- A cabinet has two cupboards, one above the other, each with a pair of inset doors. This piece crosses the front between them.
- Datum: the upper face of the deck that floors the upper cupboard, and the cabinet's front face.
- Posts: 700 apart. Each has a round-ended mortise 8 wide, 28 high and 26 deep, from 6 to 34 below the datum, centred 12.5 behind the front.
- Deck: 18 thick. Its front edge is glued to the back of this piece, 25 behind the front.
- Doors: the upper pair starts 2 above the datum, and the lower pair ends 42 below it. At least 1 must stay free at each.
- Door stop: a block 100 long and 10 thick, fixed at mid-width behind this piece. It must overlap the top 10 of the lower doors from behind, and takes their slam. Its two 3 x 25 wood screws come from behind, 60 apart and 30 below the datum.
- Load: up to 200 N, spread, from the deck.
- 300 a year, indoors, painted.

The height is shared out from behind. The deck's edge takes the upper 18, and the door stop needs about 20 of lap for its screws. A rail 40 high holds both with 2 between them, and leaves gaps of 2 to the doors.

If the deck gave no help, 200 N spread over 700 would bend a 40 x 25 mahogany rail by 5 x 200 x 700³ / (384 x 9000 x 133,000) = 0.7 mm. That still leaves more than 1 above the lower doors.

It is crosscut from planed stock, and the tenons are routed with the rail on end. They are 7.8 thick, 27.8 high and 25 long, with round edges that fill the mortises and so set the rail's height. A 1.5 chamfer starts them.

Two pilots of 2.1, 60 apart and 10 above the lower edge, take the stop's screws.

The part in FreeCAD (millimetres):

```python
"""Middle rail. z = 0 is its lower edge, 40 below the datum; y runs inward from the cabinet's front face."""

import FreeCAD as App
import Part
from FreeCAD import Vector

WIDTH = 800
POST = 50
STOCK = 25  # thickness of rails and doors
MIDDLE_H = 40
OPENING_W = WIDTH - 2 * POST
JOINT, FIT = 8, 0.2  # width of mortises and grooves; room for glue
LEAD = 1.5  # chamfer that starts a tenon, a tongue or a board into its seat
TENON = 25
SHOULDER = 6  # beside a tenon
STOP_LAP = 20
STOP_SCREWS = (-30, 30)
PILOT_3 = 2.1
PILOT_DEPTH = 16


def tenons(length, low, high):
    """Both tenons of a rail, round-edged so that they fill their mortises; length: between the shoulders."""
    x = -length / 2 - TENON
    r = (JOINT - FIT) / 2
    front, middle, back = STOCK / 2 - r, STOCK / 2, STOCK / 2 + r
    outline = Part.Wire([
        Part.LineSegment(Vector(x, back, low), Vector(x, back, high)).toShape(),
        Part.Arc(Vector(x, back, high), Vector(x, middle, high + r), Vector(x, front, high)).toShape(),
        Part.LineSegment(Vector(x, front, high), Vector(x, front, low)).toShape(),
        Part.Arc(Vector(x, front, low), Vector(x, middle, low - r), Vector(x, back, low)).toShape(),
    ])
    bar = Part.Face(outline).extrude(Vector(length + 2 * TENON, 0, 0))
    end_edges = [e for e in bar.Edges if abs(e.Vertexes[0].X - e.Vertexes[-1].X) < 1e-6]
    return bar.makeChamfer(LEAD, end_edges)


length = OPENING_W

rail = Part.makeBox(length, STOCK, MIDDLE_H, Vector(-length / 2, 0, 0))
rail = rail.fuse(tenons(length, SHOULDER + JOINT / 2, MIDDLE_H - SHOULDER - JOINT / 2))
pilots = [
    Part.makeCylinder(PILOT_3 / 2, PILOT_DEPTH, Vector(x, STOCK, STOP_LAP / 2), Vector(0, -1, 0))
    for x in STOP_SCREWS
]
result = rail.cut(pilots).removeSplitter()
Part.show(result)
```
